This part carries two folding propeller blades on top of a quadcopter's motor, outdoors, at up to 4,600 rpm. On the motor's top face, 68 mm across, are two M3 threads 8.5 mm from the axis and a shaft head 10.95 mm across and 2 mm high. Each blade turns on an 8 mm bush 25 mm from the axis; its eye is 7 mm thick, its flanks lie 11 mm from its own middle line, and it needs 0.5 mm washers on both sides and 0.7 mm more for a spring washer, below a plate held by an M4 bolt at each pivot. The blades fold 100 degrees each way, where they must stop, and then hang 8 mm below the eye's mid-plane over the motor's rim; each pulls outward with 870 N, the motor gives 1.5 N m, and 4,000 are needed a year.

The blades' pull decides the form: the pivot pins are cut in one with the hub. Each is 7.95 mm across with an M4 thread inside. Without the plate above, 870 N x 4 mm on 46 mm³ puts 75 MPa into them and about 90 into the ledge, easy for 6061-T6.

The blades stand on a ledge 5 mm thick and 17 mm wide. With washer and half the eye, their mid-plane is 9 mm above the motor, so a folded blade clears the rim by about 1 mm. The pins rise 8.7 mm above the ledge, the exact stack of eye and washers, so the bolts clamp the plate on the pins and not on the blades.

Between the pins stands a block 25.3 mm long, whose rounded corners meet the blades' flanks at 100 degrees. An 11 mm bore centres the hub on the shaft head, and a pocket sinks the M3 heads. Milling from bar keeps pins and bore true, for balance.

The model, in FreeCAD:

```python
"""Prop hub."""

import math
import FreeCAD as App
import Part
from FreeCAD import Vector

M3_FREE = 3.4
BELL_TOP = 35
PILOT_D = 11
PIVOT_R = 25
HUB_T = 5
HUB_W = 17
WASHER_T = 0.5
ROOT_T = 7
ROOT_R = 11
BLADE_PIN_D = 7.95
WAVE_GAP = 0.7  # room of the wave washer that keeps a blade's friction
HUB_SCREW_X = 8.5
HUB_SEAT = 2.2
HUB_POCKET = 6
BLADE_FOLD = 100
BLADE_Z = BELL_TOP + HUB_T + WASHER_T + ROOT_T / 2
STRAP_Z = BLADE_Z + ROOT_T / 2 + WASHER_T + WAVE_GAP


def bore(at, d, z0, z1):
    return Part.makeCylinder(d / 2, z1 - z0, Vector(*at, z0))


def slot(x, width, z0, z1):
    """A slot along X whose round ends are centred at -x and x."""
    r = width / 2
    edges = [
        Part.LineSegment(Vector(-x, -r, z0), Vector(x, -r, z0)).toShape(),
        Part.Arc(Vector(x, -r, z0), Vector(x + r, 0, z0), Vector(x, r, z0)).toShape(),
        Part.LineSegment(Vector(x, r, z0), Vector(-x, r, z0)).toShape(),
        Part.Arc(Vector(-x, r, z0), Vector(-x - r, 0, z0), Vector(-x, -r, z0)).toShape(),
    ]
    return Part.Face(Part.Wire(edges)).extrude(Vector(0, 0, z1 - z0))


def hub_block_half():
    """Half the length of the hub's middle block, whose corners stop the folding blades."""
    corner = 2
    return PIVOT_R + corner - (ROOT_R + corner - (HUB_W / 2 - corner) * math.cos(math.radians(BLADE_FOLD))) / math.sin(math.radians(BLADE_FOLD))


top = STRAP_Z - BELL_TOP
half = hub_block_half()

block = Part.makeBox(2 * half, HUB_W, top, Vector(-half, -HUB_W / 2, 0))
block = block.makeFillet(2, [e for e in block.Edges if e.BoundBox.ZLength > top / 2])
pins = [bore((x, 0), BLADE_PIN_D, 0, top) for x in (-PIVOT_R, PIVOT_R)]
hub = slot(PIVOT_R, HUB_W, 0, HUB_T).multiFuse([block] + pins).removeSplitter()

hub = hub.cut(slot(HUB_SCREW_X, HUB_POCKET, HUB_SEAT, HUB_SEAT + top))
hub = hub.cut(bore((0, 0), PILOT_D, 0, top))
for side in (-1, 1):
    for x, d in ((HUB_SCREW_X, M3_FREE), (PIVOT_R, 4)):
        hub = hub.cut(bore((side * x, 0), d, 0, top))

result = hub.removeSplitter()
Part.show(result)
```
